A robot's hand needs a body that joins its bend drive to its twist drive, whose axes cross at the datum. On the left, 34 mm out, lies the bend reducer's 94 mm output face, with six M8 screws and two 6 mm dowels on a 66 mm circle. On the right a fixed 40 mm journal enters, with a 40 × 62 × 12 bearing and a 7 mm seal; the fork stands 52 mm out. The twist reducer's 133 mm flange sits 119 mm ahead, with sixteen M5 screws on a 123 mm circle; its 113 mm body reaches 14 mm back, its 94 mm carrier 22 mm. Its input shaft runs in a 17 × 40 × 12 bearing 31 to 43 mm ahead, and meets a mitre gear from the right in grease. A stay needs two M5 threads, 16 mm apart, 104 ahead and 70 left; a hose clamp needs one M6, 100 ahead and 92 right. To set each drive's zero, a gauge with two 6 mm pins bridges this body and its neighbour: from the fork to a hole on top, 24 mm right, and from the tool flange to one in the rim, 110 mm ahead and 33.75° right of the top. Either drive peaks at 612 N m. Build 400 a year, for outdoors.

Two gear rooms cross inside this body, so it is sand-cast in A356-T6 round a pack of cores, and its seats are machined from three sides. A 94 mm hub lies along the bend axis. From it a 66 mm neck widens to a 134 mm rim under the twist reducer's flange.

Behind the left face, the metal at the screw circle is deep enough for M8 threads of 14 mm. The face has no spigot, so the two dowels locate it. On the right, one bore 19 mm deep takes bearing and seal together, and the face ends 2 mm short of the fork. The twist shaft's seat is bored straight through from the front. Both bearing seats are 0.03 mm under the ring's size, so that the rings stay tight when the aluminium warms. Four M10 × 1 ports let grease in and out of the mitre gears' room and the reducer. Cast pads at the sides carry the stay and the hose clamp.

The model, in CadQuery:

```python
"""Bend housing: x ahead, y left and z up from where the bend axis, J5, and the twist axis, J6, cross."""

import math
import cadquery as cq

X, Y, Z = cq.Vector(1, 0, 0), cq.Vector(0, 1, 0), cq.Vector(0, 0, 1)
PITCH = {5: 0.8, 6: 1, 8: 1.25}


class Holes:
    def __init__(self, face, points, d, depth, kind, through=False, pitch=None):
        self.face, self.points, self.d, self.depth = face, points, d, depth
        self.kind, self.through, self.pitch = kind, through, pitch  # kind: tap or ream


class Seat:
    def __init__(self, floor, d, height, fit=False):
        self.floor, self.d, self.height, self.fit = floor, d, height, fit  # a round cut, from its floor outward


def facing(origin, normal):
    """A face at origin that looks along normal."""
    return cq.Plane(origin, Y if abs(normal.x) > 0.9 else X, normal)


def polar(radius, angle):
    return radius * math.cos(math.radians(angle)), radius * math.sin(math.radians(angle))


def ring(diameter, count, start=0.0):
    return [polar(diameter / 2, start + 360 * k / count) for k in range(count)]


HAND = 175
STOCK = 3
REAM_STOCK = 0.3
CHAMFER = 0.5
PLAY = 0.04
ALLOY_GRIP = 0.03  # outer rings in aluminium (P7, bearings C3, or C4 if the inner ring is tight too), which stay tight when it is warm
ZERO_GAUGE = 6
WRIST_REDUCER = dict(body=113, flange=133, flange_z=(22, 40), circle=123, count=16, screw=5, out_circle=66)
BEARINGS = {"6203": dict(outside=40, width=12), "6908": dict(outside=62, width=12)}
PIVOT_SEAL = dict(outside=62, width=7)


def flange_taps(face, r, depth, start=0):
    return Holes(face, ring(r["circle"], r["count"], start), r["screw"], depth, "tap")


def gauge_hole(origin, normal, depth=8):
    return Holes(cq.Plane(origin, normal=normal), [(0, 0)], ZERO_GAUGE, depth, "ream")


def grease_port(face, points, wall):
    return Holes(face, points, 10, wall, "tap", True, 1)  # DIN 906 M10x1, which seals in the thread


J5_FACE_Y = 34
FLANGE_T, BEND_HUB_R, BEND_NECK_R, BEND_RIM_R, BEND_RIGHT_Y = 16, 47, 33, WRIST_REDUCER["flange"] / 2 + 0.5, -50
PIVOT_SEAT = PIVOT_SEAL["width"] + BEARINGS["6908"]["width"]  # J5's support bearing lies behind a lip seal
J6_SEAT_X = HAND - FLANGE_T - WRIST_REDUCER["flange_z"][1]
J6_SEAT = facing((J6_SEAT_X, 0, 0), X)
J5_FACE = facing((0, J5_FACE_Y, 0), Y)
J5_BOLTS = [polar(WRIST_REDUCER["out_circle"] / 2, a + b) for a in (60, 180, 300) for b in (-15, 15)]
J5_DOWELS = [polar(WRIST_REDUCER["out_circle"] / 2, a) for a in (120, 240)]
LOOM_PAD_Z = 6
STAY_PAD, LOOM_PAD = facing((104, 70, 0), Y), facing((100, -92, LOOM_PAD_Z), Z)
J6_ZERO = cq.Vector(0, *polar(1, 123.75))  # the gauge's holes lie between two of the reducer's screws
BEND_SEATS = [
    Seat(J6_SEAT, 150, STOCK),
    Seat(facing((J6_SEAT_X - 15, 0, 0), X), WRIST_REDUCER["body"] + PLAY, 15, True),
    Seat(facing((26, 0, 0), X), BEARINGS["6203"]["outside"] - ALLOY_GRIP, 20, True),
    Seat(J5_FACE, 116, 6),
    Seat(facing((0, BEND_RIGHT_Y, 0), Y * -1), 100, STOCK),
    Seat(facing((0, BEND_RIGHT_Y + PIVOT_SEAT, 0), Y * -1), BEARINGS["6908"]["outside"] - ALLOY_GRIP, PIVOT_SEAT, True),
    Seat(facing((0, BEND_RIGHT_Y + PIVOT_SEAT + 2, 0), Y * -1), 55, 2),
]
BEND_HOLES = [
    flange_taps(J6_SEAT, WRIST_REDUCER, 14),
    Holes(J5_FACE, J5_BOLTS, 8, 14, "tap"),
    Holes(J5_FACE, J5_DOWELS, 6, 10, "ream"),
    Holes(STAY_PAD, [(0, -8), (0, 8)], 5, 8.5, "tap"),
    Holes(LOOM_PAD, [(0, 0)], 6, 2 * LOOM_PAD_Z, "tap", True),
    gauge_hole((0, -24, BEND_HUB_R), Z),
    gauge_hole(X * (J6_SEAT_X - 9) + J6_ZERO * BEND_RIM_R, J6_ZERO, 5),
]
BEND_PORTS = [grease_port(facing((x, y, side * radius), Z * side), [(0, 0)], wall)  # in and out of the mitre gears' room, and of the J6 reducer's
              for x, y, radius, wall in ((0, -6, BEND_HUB_R, 23), (53, 0, BEND_NECK_R, 11.5)) for side in (1, -1)]


def drill_size(holes):
    """The stock drill that goes before a tap or a reamer."""
    return round(holes.d - (REAM_STOCK if holes.kind == "ream" else holes.pitch or PITCH[holes.d]), 1)


def drilled_depth(holes):
    """How far a blind hole's drill goes at full diameter: past the thread or the reamed length."""
    return holes.depth + (1.5 if holes.kind == "ream" else 2.5 * (holes.pitch or PITCH[holes.d]))


def spin(face, points, radii=None):
    """An outline of (radius, height) turned about the face's normal; radii rounds some of its corners."""
    outline = cq.Sketch().polygon([*points, points[0]])
    for corner, radius in (radii or {}).items():
        nearest = cq.selectors.NearestToPointSelector((*points[corner], 0))
        outline = outline.reset().vertices(nearest).fillet(radius)
    turned = cq.Workplane("XZ").placeSketch(outline.reset()).revolve(360, (0, 0, 0), (0, 1, 0))
    return cq.Workplane(obj=turned.val().moved(face.location))


def drill(body, patterns):
    """Holes; a blind one ends in its drill's point."""
    for h in patterns:
        r = h.d / 2
        if h.through:
            end = [(r, -h.depth - 1), (0, -h.depth - 1)]
        else:
            core, deep = drill_size(h) / 2, drilled_depth(h)
            full = deep if h.kind == "ream" else h.depth
            end = list(dict.fromkeys([(r, -full), (core, -full), (core, -deep), (0, -deep - 0.6 * core)]))
        cutter = spin(cq.Plane.XY(), [(0, 1), (r, 1), *end]).val()
        body = body.cut(cq.Workplane(h.face).pushPoints(h.points).eachpoint(lambda loc: cutter.moved(loc), True))
    return body


def machine(body, seats):
    """The seats that are cut on a casting; a fit is chamfered."""
    for seat in seats:
        r, top = seat.d / 2, seat.height
        edge = [(r, top - CHAMFER), (r + 2 * CHAMFER, top + CHAMFER), (r, top + CHAMFER)] if seat.fit else []
        body = body.cut(spin(seat.floor, [(0, 0), (r, 0), *edge, (r, top + 1), (0, top + 1)]))
    return body


def hull(face, circles):
    """The outline round circles ((x, y), radius), which are given anticlockwise."""
    tangents = []
    for (p, r), (q, s) in zip(circles, circles[1:] + circles[:1]):
        tangents.append(math.degrees(math.atan2(q[1] - p[1], q[0] - p[0]) - math.acos((r - s) / math.dist(p, q))))
    arcs = []
    for ((x, y), r), a, b in zip(circles, tangents[-1:] + tangents, tangents):
        turns = [polar(r, a + (b - a) % 360 * t) for t in (0, 0.5, 1)]
        arcs.append([(x + u, y + v) for u, v in turns])
    outline = cq.Workplane(face).moveTo(*arcs[-1][2])
    for start, middle, end in arcs:
        outline = outline.lineTo(*start).threePointArc(middle, end)
    return outline.close()


def bend_housing_skin():
    seat = J6_SEAT_X
    hub = cq.Workplane(facing((0, BEND_RIGHT_Y - STOCK, 0), Y)).circle(BEND_HUB_R).extrude(J5_FACE_Y - BEND_RIGHT_Y + 2 * STOCK)
    neck = spin(facing((0, 0, 0), X), [(0, 0), (BEND_NECK_R, 0), (BEND_NECK_R, 61), (BEND_RIM_R, seat - 24), (BEND_RIM_R, seat + STOCK), (0, seat + STOCK)], {2: 14, 3: 10})
    stay_pad = cq.Workplane(STAY_PAD).rect(18, 32).extrude(-12).edges("|Y").fillet(4)
    loom_pad = hull(LOOM_PAD, [((0, 0), 10), ((-3, 40), 13)]).extrude(-2 * LOOM_PAD_Z)
    # the curve where the neck meets the hub is the only edge that is neither straight nor round
    return hub.union(neck).edges("not (%LINE or %CIRCLE)").fillet(3).union(stay_pad).union(loom_pad)


def bend_housing_room():
    seat = J6_SEAT_X
    along = spin(facing((0, 0, 0), X), [(0, 0), (21.5, 0), (21.5, 27), (17, 28), (17, 44), (21.5, 46), (21.5, 62), (50, seat - 24), (53.5, seat - 14), (53.5, seat + 10), (0, seat + 10)])
    across = spin(facing((0, 0, 0), Y * -1), [(0, -10), (24, -10), (24, 10 - BEND_RIGHT_Y), (0, 10 - BEND_RIGHT_Y)], {1: 6})
    return along.union(across)


link = bend_housing_skin().cut(bend_housing_room())
link = machine(link, BEND_SEATS)
link = drill(link, BEND_HOLES + BEND_PORTS)

result = link
```
